One bay near the bow of a flooded underwater hull is empty but for cables, and a single float a year is to turn it into lift. Looking along the hull's axis, the skin's inside is at 136 mm radius, and four frame bars 25 mm wide have their inner faces at 120.3 mm, 45 degrees from crown and keel. Cables with 19 mm plugs pass lengthwise 78 mm below the axis, 58 mm to either side. A frame closes the bay aft; ahead, other floats and their stops leave 156.15 mm of length. The float slides in along the bars from ahead and has no other fixing. It is wet all over, at up to 200 bar.

Nothing sits on the axis here, so the best float is a solid disc: 135 mm radius and 156 mm long, which leaves 0.15 mm of end play. In syntactic foam of 0.385 g/cm³ it holds about 8 L and lifts some 5 kg. Ordinary rigid foam would collapse at this depth.

Four pockets, 46 mm wide with floors at 120.15 mm, ride on the frame bars. They guide the block in and stop it from turning, so it needs no screws.

The cable ways are 26 mm wide, for the plugs. A closed round hole at each place would leave only about 11 mm of foam between it and the pocket of the lower frame bar, a web that is easily broken in handling. I run each way on outward as a slot that opens into that pocket. The section is the same from end to end, so a router can cut it from a block.

The part in FreeCAD (millimetres):

```python
"""Bay float. It is drawn standing on its aft end: z (UP) runs forward along the hull's axis, and y points to the crown."""

import FreeCAD as App
import Part
from FreeCAD import Vector

UP = Vector(0, 0, 1)
STRINGER_W = 25
STRINGER_R = 120.3
STRINGER_ANGLES = (45, 135, 225, 315)
WAY_Y = 58
WAY_Z = 78
WAY_D = 26
FLOAT_R = 135
FLOAT_CORNER = 10.5
FLOAT_PLAY = 0.15
BAY_FLOAT_T = 156


def float_disc(r=FLOAT_R):
    """The hull's section, with flats that the stringers hold."""
    # The cylinder's seam is turned into the first flat, where it is cut away
    disc = Part.makeCylinder(r, BAY_FLOAT_T).rotated(Vector(), UP, STRINGER_ANGLES[0])
    width = STRINGER_W + 2 * FLOAT_CORNER
    notch = Part.makeBox(30, width, BAY_FLOAT_T, Vector(STRINGER_R - FLOAT_PLAY, -width / 2, 0))
    upright = [e for e in notch.Edges if e.BoundBox.ZLength > BAY_FLOAT_T / 2]
    notch = notch.makeFillet(FLOAT_CORNER, upright)
    return disc.cut([notch.rotated(Vector(), UP, angle) for angle in STRINGER_ANGLES])


def slot(start, end, width):
    """An upright slot, with its round ends centred on start and end."""
    along = (end - start).normalize() * (width / 2)
    across = UP.cross(along)
    wire = Part.Wire([
        Part.LineSegment(start - across, end - across).toShape(),
        Part.Arc(end - across, end + along, end + across).toShape(),
        Part.LineSegment(end + across, start + across).toShape(),
        Part.Arc(start + across, start - along, start - across).toShape(),
    ])
    return Part.Face(wire).extrude(UP * BAY_FLOAT_T)


result = float_disc()
for side in (1, -1):
    start = Vector(side * WAY_Y, -WAY_Z, 0)
    middle = Vector(side * (WAY_Y + 20), -WAY_Z - 10, 0)
    result = result.cut(slot(start, middle * 2 - start, WAY_D))

Part.show(result)
```
